Behind its wheels, a robot vacuum cleaner drags a cloth 196 x 36 mm and 3 mm thick. Its holder floats under the chassis and comes off by hand for washing. Millimetres: heights from the floor, widths from the centre line, lengths forward from the cloth's middle.

- The cloth hangs on hook tape glued under the holder, and peels off for washing.
- Chassis underside: 10 high.
- At ±93.4, length 0: slots 12.4 long that extend 2.6 outward, each with a catch edge 15 high on its inner side.
- At ±66, length 0: coil springs, 6.5 outside, 0.4 wire, pushing down from seats 22.8 high. They come off with the holder.
- At ±30 and ±87: slots 2.6 wide, from 17 forward to 30.5 and 34.
- Springs and weight press with 1.5 N. The cloth must follow hollows 2 deep.
- Driving forward, it rides over 8 mm sills. Each drive wheel carries 7 N, of which its spring bears 5.5 N; the chassis can rise while the wheels stay on the floor.
- Damp use; 60,000 a year.

A flat ABS plate, 1.8 mm thick, lies on the cloth with its top at 4.8 mm. That leaves 5.2 mm of upward float below the chassis.

Two snap hooks rise through the outer slots. Their barbs stand at 17 mm when the cloth is on the floor, 2 mm above the catch edges, so the cloth can follow hollows. Each arm is 12.8 mm long and 1.23 mm thick at its root. Bending it 0.7 mm strains it by 1.5 x 1.23 x 0.7 / 12.8² = 0.8%, which ABS takes repeatedly. The barbs are sloped, so a firm pull releases them.

The mould forms each barb's underside with a core that leaves downward through a window beside the arm. So the arm's inner face leans toward the barb as it rises: it stands 0.28 mm back from the catch edge at the root and 0.15 mm at the barb. If it leaned the other way, the core would be 0.13 mm wider at the barb than at the root, and would scrape the arm or stick.

The front edge is a 30° nose that starts 1.2 mm above the floor and shields the cloth's edge. Four narrow skids carry the same ramp on to 8.1 and 10.1 mm, so an 8 mm sill always meets a slope. They are 1.6 mm thick and slide in the chassis slots. The carrier meets the chassis after 5.2 mm, so for the last 2.8 mm the sill lifts the robot's tail too. That takes little force, as the wheels' springs bear all but 2 x 1.5 = 3 N of the load on the wheels.

Hollow studs keep the springs on the carrier. Springs of this size vary by about ±0.15 mm in diameter, so on studs only 0.04 mm tight many would sit loose and get lost at washing. The studs are therefore 6 mm across: 0.3 mm tight, and still 0.15 mm in the widest spring. A 0.3 mm chamfer on top lets even the narrowest spring start.

The model, in build123d:

```python
"""Cloth carrier. Its hooks and skids slide in slots of the chassis; the ramped nose shields the cloth's edge and lifts it over sills.

x is forward, y left, z up from the floor; the cloth's middle lies at x = -84."""

import math
from build123d import *

DRAFT = 1
RIB_DRAFT = 0.6
HOOK_W, BARB, BARB_RISE = 6, 0.7, 0.6  # hooks that are pulled off by hand let go over a ramp of 50 degrees
MOP_X, MOP_L, MOP_W, CLOTH_T, CARRIER_T = -66, 36, 196, 3, 1.8
MOP_DROP, MOP_HOOK_Y, MOP_HOOK_W, MOP_CATCH = 2, 93.4, 12, 15  # it floats from 2 below the floor up to the belly
MOP_SPRING_Y = 66
MOP_SPRING_D = 6.5
MOP_SPRING_WIRE = 0.4
NOSE_LOW, NOSE_RAMP, MOP_SKIDS = 1.2, 30, [(30, 8.6), (87, 10.6)]  # skids: y and top
SIDES = (1, -1)  # left, right


def both(*points):
    """The points, and their twins on the right side."""
    return [(x, side * y) for x, y in points for side in SIDES]


def outline(*points):
    """A face through the points. A third number is the radius of the arc that leads to its point."""
    with BuildSketch() as sketch:
        with BuildLine():
            for a, b in zip(points, points[1:] + points[:1]):
                RadiusArc(a[:2], b[:2], b[2]) if len(b) > 2 else Line(a[:2], b[:2])
        make_face()
    return sketch.face()


def rounded(face, radius):
    return face.fillet_2d(radius, face.vertices()) if radius else face


def rect(x0, x1, y0, y1, radius=0):
    return rounded(outline((x0, y0), (x1, y0), (x1, y1), (x0, y1)), radius)


def drafted(face, root, tip, draft=DRAFT):
    """The face at height root, drawn to height tip and narrowing on the way."""
    way = Vector(0, 0, tip - root)
    face = Pos(0, 0, root) * (face if face.normal_at().dot(way) > 0 else -face)
    return Solid.extrude_taper(face, way, draft) if draft else Solid.extrude(face, way)


def block(x0, x1, y0, y1, root, tip, radius=0, draft=DRAFT):
    return drafted(rect(x0, x1, y0, y1, radius), root, tip, draft)


def rib(a, b, root, tip, thick=1.4):
    """A drafted rib from a to b, this thick at its tip."""
    half = thick / 2 + abs(tip - root) * math.tan(math.radians(RIB_DRAFT))
    run = Vector(b) - Vector(a)
    return Location((*a, 0), math.degrees(math.atan2(run.Y, run.X))) * block(0, run.length, -half, half, root, tip, draft=RIB_DRAFT)


def post(at, root, tip, d, draft=RIB_DRAFT):
    """A round boss or core, d across at its tip."""
    plane, high = Plane((*at, root), x_dir=(1, 0, 0), z_dir=(0, 0, tip - root)), abs(tip - root)
    return Solid.make_cone(d / 2 + high * math.tan(math.radians(draft)), d / 2, high, plane) if draft else Solid.make_cylinder(d / 2, high, plane)


def hole(at, z0, z1, d):
    return post(at, z0, z1, d, 0)


def along_y(face, y0, y1):
    """The outline (x, z) drawn from y0 to y1."""
    return Solid.extrude(Plane.XZ.offset(-y0) * face, (0, y1 - y0, 0))


def twins(*solids):
    return [s for solid in solids for s in (solid, solid.mirror(Plane.XZ))]


def cut(*solids):
    add(list(solids), mode=Mode.SUBTRACT)


def hook(root, catch, width=HOOK_W, back=0, thick=1.2, rise=BARB_RISE, tail=0):
    """A snap arm that stands this far back from x = 0 at its barb, and further at its root, so that the window's core can leave. Its barb bears on an edge at x = 0 and height catch, and is square if it has no rise.

    tail: a tab beyond the barb, by which a finger lifts it off."""
    way = math.copysign(1, catch - root)
    lean = lambda z: abs(z - root) * math.tan(math.radians(RIB_DRAFT))
    crest, foot = catch + rise * way, -back - lean(catch)
    nose = [(0.05 - back, crest + 2.6 * way), (-back, crest + (2.6 + tail) * way)] if tail else [(-0.4, crest + 2.2 * way)]
    tip = nose[-1][1]
    side = outline((-back - thick - lean(tip), root), (foot, root), (-back, catch - way * back * rise / BARB), (BARB, crest), (BARB, crest + 0.3 * way), *nose, (-back - thick, tip))
    return along_y(side, -width, width) & block(-5, 5, -width / 2, width / 2, root, tip + way, draft=RIB_DRAFT)


def hook_window(far, catch, width=HOOK_W, back=0, rise=BARB_RISE):
    """The opening through which the mould forms the barb's face."""
    return block(-back - 0.2, 1.8, -width / 2 - 0.3, width / 2 + 0.3, far, catch + math.copysign(rise, catch - far), draft=0)


MOP_MIDDLE, CARRIER_TOP = MOP_X - MOP_L / 2, CLOTH_T + CARRIER_T
MOP_HOOKS = [Location((MOP_MIDDLE, side * MOP_HOOK_Y, 0), -90 * side) for side in SIDES]
MOP_SPRINGS = both((MOP_MIDDLE, MOP_SPRING_Y))


def skid_tip(top):
    return MOP_X + (top - 0.5 - NOSE_LOW) / math.tan(math.radians(NOSE_RAMP))


MOP_HOOK = (MOP_CATCH + MOP_DROP, MOP_HOOK_W, 0.15)  # height of the barb, width, and how far it stands back


def mop_plan(front=MOP_X):
    plan = rect(MOP_X - MOP_L, front, -MOP_W / 2, MOP_W / 2)
    return plan.fillet_2d(6, plan.vertices().group_by(Axis.X)[0])


def nose_ramp(top, back):
    """The outline (x, z) of the carrier's nose, or of a skid that carries it on to this height."""
    return outline((MOP_X, NOSE_LOW), (skid_tip(top), top - 0.5), (skid_tip(top), top), (skid_tip(top) - back, top), (MOP_X, CLOTH_T))


with BuildPart() as carrier:
    add([drafted(mop_plan(), CLOTH_T, CARRIER_TOP, 0), along_y(nose_ramp(CARRIER_TOP, skid_tip(CARRIER_TOP) - MOP_X), -MOP_W / 2, MOP_W / 2)])
    add(twins(*[along_y(nose_ramp(top, 3), y - 2, y + 2) & rib((MOP_X, y), (MOP_X + 20, y), CLOTH_T, top, 1.6) for y, top in MOP_SKIDS]))
    grip = MOP_SPRING_D - 2 * MOP_SPRING_WIRE + 0.3  # tight in springs 0.15 wider too
    add([(hole(at, CARRIER_TOP, CARRIER_TOP + 3, grip) & post(at, CARRIER_TOP, CARRIER_TOP + 3, grip - 0.6, 45)) - hole(at, CARRIER_TOP, CARRIER_TOP + 3, grip - 2.4) for at in MOP_SPRINGS])  # chamfered studs, which grip the springs' end coils
    snap = hook(CARRIER_TOP, *MOP_HOOK)
    add([place * snap for place in MOP_HOOKS])
    cut(*[place * (hook_window(CLOTH_T, *MOP_HOOK) - snap) for place in MOP_HOOKS])

result = carrier.part
```
